Behind a robot's base, this half housing closes the electronics against splashes and carries the connector panel, where plugs are pushed in and a palm strikes the stop button. Measured from the base's upright axis and the stand (z = 0), its outline is a 245 mm square with R300 sides and R40 corners, from z = 20.35 to 155.3, between foam gaskets on the foot and under the lid, each squeezed from 2 to 1.35 mm; the front half ends at y = 0 with tongues 1.4 mm thick and 4 mm long, from x = ±119.5 outward, which press on 2 mm foam. The 100 x 116 mm panel has R4 corners, its back at y = 125, its centre at z = 88 and M3 screws at ±45 and ±53 mm, over foam squeezed to 1.35 mm; two M4 screws, each with a 9 mm nylon sealing washer under its head, enter from behind at x = ±66, z = 108 into spacers that end at y = 100. Yearly need: 100.

A flat panel has to seal on a bulged wall. I mould the half in PC-ABS V0, 3 mm thick, with a flat pad standing out of the bulge. Its face lies 1.35 mm behind the panel.

Four stops, 6.5 mm across, rise from the pad to the panel's back. They take the push of plugs and palm, and they fix the foam's squeeze however hard the screws are turned. Each holds a heat-set M3 insert. An 80 x 96 mm window lets the sockets and switches through.

The M4 heads sink into drafted pockets, 10 mm wide at the bottom, whose 3 mm floors bear on the spacers. At the side edges a 1.6 mm rebate takes the tongue with 0.2 mm of play and leaves 1.4 mm of wall outside it. The edge starts at y = 0.3, so the foam meets its load before the outer walls touch.

CAD program (CadQuery, mm):

```python
"""Rear shell."""

import math
import cadquery as cq

BASE_W = 245  # width; the depth is the same
BASE_SIDE_R, BASE_CORNER_R = 300, 40
FOOT_H = 19
SHELL_WALL = 3
LAP_T, LAP_L, LAP_GAP, LAP_PLAY = 1.4, 4, 0.3, 0.2  # the shell's halves overlap at the sides and come off for service
TIE_X = 66
TIE_Z = 108
TIE_L = 100
TIE_SEAT_D = 10
GASKET_GAP = 1.35
LID_SEAM_Z = 156
PANEL_W = 100
PANEL_H = 116
PANEL_R = 4
PANEL_Y = 125
PANEL_Z = 88
PANEL_EDGE = 5
PANEL_STOP_D, INSERT_L = 6.5, 6  # the panel is drawn down on four stops
CLEARANCE = {2: 2.4, 2.5: 2.9, 3: 3.4, 4: 4.5, 5: 5.5}
PANEL_PLANE = cq.Plane(origin=(0, PANEL_Y, PANEL_Z), xDir=(-1, 0, 0), normal=(0, 1, 0))


def polar(r, angle):
    return r * math.cos(math.radians(angle)), r * math.sin(math.radians(angle))


def corners(x, y):
    return [(x, y), (-x, y), (-x, -y), (x, -y)]


def base_arcs(inset=0):
    """The plan as eight arcs (start, middle, end), anticlockwise, drawn in by inset."""
    far, reach = BASE_SIDE_R - BASE_W / 2, BASE_SIDE_R - BASE_CORNER_R
    centre = (math.sqrt(2 * reach ** 2 - far ** 2) - far) / 2
    x, y = polar(BASE_SIDE_R - inset, math.degrees(math.atan2(centre, centre + far)))
    x, diagonal = x - far, centre + (BASE_CORNER_R - inset) / math.sqrt(2)
    quarter = [((x, -y), (BASE_W / 2 - inset, 0), (x, y)), ((x, y), (diagonal, diagonal), (y, x))]
    turns = [(1, 0), (0, 1), (-1, 0), (0, -1)]
    return [[(c * u - s * v, s * u + c * v) for u, v in arc] for c, s in turns for arc in quarter]


def prism(inset, z0, z1):
    arcs = base_arcs(inset)
    outline = cq.Workplane("XY", origin=(0, 0, z0)).moveTo(*arcs[0][0])
    for _, middle, end in arcs:
        outline = outline.threePointArc(middle, end)
    return outline.close().extrude(z1 - z0)


PANEL_SCREWS = corners(PANEL_W / 2 - PANEL_EDGE, PANEL_H / 2 - PANEL_EDGE)
SHELL_LOW = FOOT_H + GASKET_GAP
SHELL_HIGH = LID_SEAM_Z - GASKET_GAP / 2
LAP_X, LAP_FLOOR, SHELL_H = BASE_W / 2 - SHELL_WALL, LAP_L + GASKET_GAP, SHELL_HIGH - SHELL_LOW
REAR_TIES = cq.Plane(origin=(0, TIE_L, TIE_Z), xDir=(1, 0, 0), normal=(0, 1, 0))
TIE_SPOTS, TIE_BOSS_H = [(-TIE_X, 0), (TIE_X, 0)], BASE_W / 2 - TIE_L


def cones(plane, offset, spots, d, length, draft=1):
    """Drafted bosses or holes that start with diameter d at a plane."""
    cone = cq.Solid.makeCone(d / 2, d / 2 + length * math.tan(math.radians(draft)), length)
    return (
        cq.Workplane(plane)
        .workplane(offset=offset)
        .pushPoints(spots)
        .eachpoint(lambda loc: cone.moved(loc), True)
    )


def laps(section):
    """A tongue or rebate up both edges of a half shell; section is (from the inner wall, y)."""
    return (
        cq.Workplane("XY", origin=(0, 0, SHELL_LOW))
        .polyline([(LAP_X + x, y) for x, y in section])
        .close()
        .extrude(SHELL_H)
        .mirror("YZ", union=True)
    )


def panel_prism(grow, sunk, draft=2):
    w, h, depth = PANEL_W + 2 * grow, PANEL_H + 2 * grow, 3 * SHELL_WALL
    spread = depth * math.tan(math.radians(draft))
    outer = cq.Sketch().rect(w, h).vertices().fillet(PANEL_R)
    inner = cq.Sketch().rect(w + 2 * spread, h + 2 * spread).vertices().fillet(PANEL_R + spread)
    return (
        cq.Workplane(PANEL_PLANE)
        .workplane(offset=-sunk)
        .placeSketch(outer, inner.moved(cq.Location(cq.Vector(0, 0, -depth))))
        .loft()
    )


stops = cq.Workplane(PANEL_PLANE).pushPoints(PANEL_SCREWS).circle(PANEL_STOP_D / 2).extrude(-GASKET_GAP)
inserts = cq.Workplane(PANEL_PLANE).pushPoints(PANEL_SCREWS).circle(4 / 2).extrude(-INSERT_L - 1)
rear_half = (
    cq.Workplane("XY")
    .box(2 * BASE_W, BASE_W, 2 * LID_SEAM_Z, centered=(True, False, False))
    .translate((0, LAP_GAP, 0))
)

skin = (
    prism(0, SHELL_LOW, SHELL_HIGH)
    .union(panel_prism(0.5, GASKET_GAP))
    .union(stops)
    .intersect(rear_half)
    .cut(cones(REAR_TIES, SHELL_WALL, TIE_SPOTS, TIE_SEAT_D, TIE_BOSS_H))
    .cut(inserts)  # for heat-set inserts
)

boss = INSERT_L + 1 + SHELL_WALL
cavity = (
    prism(SHELL_WALL, SHELL_LOW, SHELL_HIGH)
    .union(panel_prism(0.5 - SHELL_WALL, GASKET_GAP + SHELL_WALL))
    .cut(cones(PANEL_PLANE, -boss, PANEL_SCREWS, 8, boss))
    .cut(cones(REAR_TIES, 0, TIE_SPOTS, TIE_SEAT_D + 5, TIE_BOSS_H))
    .union(panel_prism(-2 * PANEL_EDGE, GASKET_GAP))
    .union(laps([(-1, 0), (LAP_T + LAP_PLAY + 0.06, 0), (LAP_T + LAP_PLAY, LAP_FLOOR), (-1, LAP_FLOOR)]))
)
tie_holes = cq.Workplane(REAR_TIES).pushPoints(TIE_SPOTS).circle(CLEARANCE[4] / 2).extrude(SHELL_WALL)

result = skin.cut(cavity).cut(tie_holes)
```
